- Turns a toothed belt back at the far end of a linear axis; it transmits no torque.
- The belt wraps it half round with its teeth inward: 8M profile, 8 mm pitch, 50 mm wide. Both runs must lie 81.5 mm apart at the cords.
- It turns on two sealed ball bearings, 20 x 47 x 14 mm, with inner faces 11 mm either side of the belt's middle plane. Their inner rings stand still.
- A guide flange on each side: bore 52 mm, sheet 1.5 mm, three M4 screws on a 61 mm circle, seated 26 mm from the middle plane.
- The fork round it is 61 mm wide inside.
- Load up to 4,840 N, always from the same side, at 300 rpm. 300 a year.

The belt's toothed side runs on this pulley, so it has teeth too: 32 of them give 81.5 mm at the cords. I turn it from toothed 6061-T6 bar and hard anodise it.

The bore matters most. The load stays in one direction while the outer rings turn, so a loose ring would creep and wear the aluminium.

- The bore is 46.98 mm for 47 mm rings, which are pressed in.
- Two grooves, 49.5 mm in diameter and 1.85 mm wide, take circlips. Their flanks at 9.25 mm set the bearings at 11 mm once a 1.75 mm ring lies in each.
- The bore has one diameter right through, so both seats are cut in line.
- Steps of 51.8 mm diameter on the end faces centre the flanges, and M4 threads 10 mm deep hold them. Over the steps the pulley is 54.4 mm long, clear of the fork.

The model, in build123d:

```python
"""Idler pulley."""

from math import cos, hypot, pi, radians, sin
from typing import NamedTuple
from build123d import *

def ring(circle, count, first=0):
    return [(circle / 2 * cos(radians(first + 360 * k / count)), circle / 2 * sin(radians(first + 360 * k / count))) for k in range(count)]


PITCH = {3: 0.5, 4: 0.7, 5: 0.8, 6: 1.0, 8: 1.25, 10: 1.5}
CORE = {3: 2.5, 4: 3.3, 5: 4.2, 6: 5.0, 8: 6.8, 10: 8.5}
LEAD = 0.5  # lead-in chamfer on bores, pilots and shaft ends
BEARINGS = {"6205": (25, 52, 15, 33.6), "6204": (20, 47, 14, 28.6)}  # bore, outside, width, inner ring
BORE_GROOVE, BORE_CLIP = {47: (49.5, 1.85), 52: (55, 2.15)}, {47: 1.75, 52: 2.0}  # DIN 472
WAYS = {"+X": (1, 0, 0), "-X": (-1, 0, 0), "+Y": (0, 1, 0), "-Y": (0, -1, 0), "+Z": (0, 0, 1), "-Z": (0, 0, -1)}


class Holes(NamedTuple):
    """Like holes in one face: the way that it looks, its level, and the other two coordinates of each hole."""
    kind: str
    side: str
    level: float
    spots: list
    d: float
    depth: float
    through: bool = False
    sink: tuple = (0, 0)

    def mouths(self):
        k = "XYZ".index(self.side[1])
        return [Vector(*spot[:k], self.level, *spot[k:]) for spot in self.spots]

    def places(self, out=0):
        way = Vector(WAYS[self.side])
        return [Plane(mouth + way * out, z_dir=way).location for mouth in self.mouths()]

    def drilled(self):
        return self.depth + (0 if self.through else {"tap": 3 * PITCH.get(self.d, 0), "ream": 0.5, "drill": 0}[self.kind])


def tapped(side, level, spots, screw, depth, through=False):
    return Holes("tap", side, level, spots, screw, depth, through)


TEETH = 32
BELT_PITCH = 8
CORD = 0.686
PITCH_R = TEETH * BELT_PITCH / (2 * pi)
PULLEY_R, PULLEY_WIDTH = PITCH_R - CORD, 52
GROOVE_R = 2.6
TOOTH_SINK = 0.95
TOOTH_TIP = 0.7
RIM_BORE = 52
RIM_SPOTS = ring(61, 3, 180)
RIM_PILOT, RIM_LEAD, PULLEY_END = RIM_BORE - 0.2, 0.3, PULLEY_WIDTH / 2 + 1.2  # a step on each face of a pulley centres its flange
PULLEY_HOLES = [tapped("+Z", PULLEY_WIDTH / 2, RIM_SPOTS, 4, 10), tapped("-Z", -PULLEY_WIDTH / 2, RIM_SPOTS, 4, 10)]
IDLER_BORE, IDLER_BEARING_X = BEARINGS["6204"][1], 11
IDLER_SEAT = IDLER_BORE - 0.02  # N6: the outer rings turn under the load, so they are pressed in, with retaining compound
CLIP_SEAT = IDLER_BEARING_X - BORE_CLIP[IDLER_BORE]  # each outer ring stops on a circlip, which lies on this flank of its groove
IDLER_GROOVES = [-CLIP_SEAT - BORE_GROOVE[IDLER_BORE][1], CLIP_SEAT]
CLAMP_LAND = 2
DOWN = (Align.CENTER, Align.CENTER, Align.MAX)
CUT = Mode.SUBTRACT


def bore(*sets):
    """Cuts each set of holes into the piece that is being built."""
    for h in sets:
        with Locations(*h.places()):
            Cylinder(h.d / 2, h.depth, align=DOWN, mode=CUT)
            if h.drilled() > h.depth:
                Cylinder((CORE[h.d] if h.kind == "tap" else h.d - 0.2) / 2, h.drilled(), align=DOWN, mode=CUT)
            if h.sink[1]:
                Cylinder(h.sink[0] / 2, h.sink[1], align=DOWN, mode=CUT)
            if h.kind == "ream":
                Cone(h.d / 2, h.d / 2 + LEAD, LEAD, align=DOWN, mode=CUT)


def contour(steps, inside=False, lead=LEAD):
    """Points (r, z) along stepped diameters (d, from, to), with a chamfer on each edge that stands out."""
    points, sign = [], -1 if inside else 1
    for k, (d, start, end) in enumerate(steps):
        drops = [sign * (d - steps[n][0]) / 2 if 0 <= n < len(steps) else 2 * lead for n in (k - 1, k + 1)]
        a, b = (lead if drop >= 2 * lead else 0.3 if drop > 0.6 else 0 for drop in drops)
        points += [(d / 2 - sign * a, start)] * bool(a) + [(d / 2, start + a), (d / 2, end - b)] + [(d / 2 - sign * b, end)] * bool(b)
    return points


def section(outside, inside=()):
    """Half the section of a turned piece; what is not bored reaches the axis."""
    inside = list(inside) or [(0, outside[0][1]), (0, outside[-1][1])]
    with BuildSketch(Plane.XZ) as half:
        Polygon(*outside, *inside[::-1], align=None)
    return half.sketch


def groove(start, width, inner, outer):
    with BuildSketch(Plane.XZ) as half:
        with Locations((inner / 2, start)):
            Rectangle((outer - inner) / 2, width, align=Align.MIN)
    revolve(half.sketch, Axis.Z, mode=CUT)


def bore_groove(start, d):
    groove(start, BORE_GROOVE[d][1], d - 1, BORE_GROOVE[d][0])


def round_tooth(radius):
    """An 8M tooth or groove that points to -x from the belt's land at x = 0."""
    with BuildSketch() as tooth:
        with Locations((-TOOTH_SINK, 0)):
            Circle(radius)
            Rectangle(TOOTH_SINK + CLAMP_LAND + 1, 2 * radius, align=(Align.MIN, Align.CENTER))
    return tooth.sketch


def pulley_profile():
    with BuildSketch() as bar:
        Circle(PULLEY_R)
        with PolarLocations(PULLEY_R, TEETH):
            add(round_tooth(GROOVE_R), mode=CUT)
        fillet([v for v in bar.vertices() if hypot(v.X, v.Y) > PULLEY_R - 0.01], TOOTH_TIP)
    return bar.sketch


def pulley_blank(seat):
    """The toothed body with the pilots of its flanges, bored through."""
    with BuildPart() as pulley:
        extrude(pulley_profile(), PULLEY_WIDTH / 2, both=True)
        revolve(section(contour([(RIM_PILOT, -PULLEY_END, PULLEY_END)], lead=RIM_LEAD)), Axis.Z)
        revolve(section(contour([(seat, -PULLEY_END, PULLEY_END)], True)), Axis.Z, mode=CUT)
        bore(*PULLEY_HOLES)
    return pulley.part


with BuildPart() as pulley:
    add(pulley_blank(IDLER_SEAT))
    for z in IDLER_GROOVES:
        bore_groove(z, IDLER_BORE)

result = pulley.part
```
